- Job: cushions the forearm inside a rigid cuff, under a motor unit, and leaves a muscle electrode free to touch the skin.
- Datum: the cuff's axis, at mid-length of the bed.
- Bed in the cuff: 53 mm radius, 63 mm long, spanning 78 degrees, from -63 to +15.
- Electrode: 20 mm round the arm by 41 mm along it, centred at -22 degrees and at mid-length; its skin face lies 40.9 mm from the axis. Its lead, 1.6 mm thick, leaves from the end toward the elbow, close to the skin.
- Forearm here: 90 mm across.
- Worn on bare skin for an hour at a time, indoors.
- Two in each product, 10 a year: one on each side of the cuff, in beds that are mirror images.

Foam suits bare skin and uneven arms. It is laser-cut flat from 10 mm sheet and formed hot over a round, so it lies in its bed without springing off the glue.

With 10 mm of foam the inner face lies at 43 mm. A 90 mm forearm has a radius of 45 mm and so squeezes the foam by 2 mm. The electrode's face stands 2.1 mm further in and meets the skin first.

The piece is 62 mm long and spans 72 degrees, from -58 to +14, which leaves 0.5 mm at each end of the bed, a degree at one side and 5 degrees, or 4.6 mm, at the other. A notch about 22 mm wide clears the electrode by 1 mm a side. It runs out at one end of the liner, to let the lead out toward the elbow; at the other a 9.5 mm strip keeps the foam in one piece, so it is placed and glued in one go.

One shape serves both beds, because it reaches 36 degrees to each side of the electrode's middle and so is its own mirror image. In both it is glued with the notch toward the elbow. A liner of 76 degrees would fill the bed but suit only one of the two. In the other, with its notch toward the elbow, it would lie 4 degrees, or 3 mm, off the electrode, where it has 1 mm to spare. End for end it would fit, but the lead would then cross the 9.5 mm strip and be pressed on bare skin. The price is the 4.6 mm of bed left bare along one side, where a 90 mm forearm stays 8 mm off the bed's floor.

The model, in FreeCAD:

```python
"""Liner."""

import math
import FreeCAD as App
import Part
from FreeCAD import Vector

LAND_INNER_R = 53
LINER_T, LINER_HALF, LINER_ARC = 10, 31, (-58, 14)  # the arc is centred on the electrode, so that one shape fits both beds
ELECTRODE = (20, 41, 5)
ELECTRODE_AT = -22


def outline(points):
    return Part.Face(Part.makePolygon([Vector(x, y, 0) for x, y in points + points[:1]]))


def shell(profile, arc):
    """A profile of (radius, y), swept round the forearm over that arc."""
    face = outline(profile).rotated(Vector(0, 0, 0), Vector(0, 1, 0), arc[0] + 180)
    return face.revolve(Vector(0, 0, 0), Vector(0, 1, 0), arc[1] - arc[0])


def band(r0, r1, half, arc):
    return shell([(r0, -half), (r1, -half), (r1, half), (r0, half)], arc)


def liner_notch():
    """Half the angle that is left open for the electrode, and the y at which the notch begins."""
    return math.degrees((ELECTRODE[0] / 2 + 1) / (LAND_INNER_R - LINER_T)), -ELECTRODE[1] / 2 - 1


half, start = liner_notch()
liner = band(LAND_INNER_R - LINER_T, LAND_INNER_R, LINER_HALF, LINER_ARC)
liner = liner.cut(shell([(40, start), (60, start), (60, 50), (40, 50)], (ELECTRODE_AT - half, ELECTRODE_AT + half)))

result = liner.removeSplitter()
Part.show(result)
```
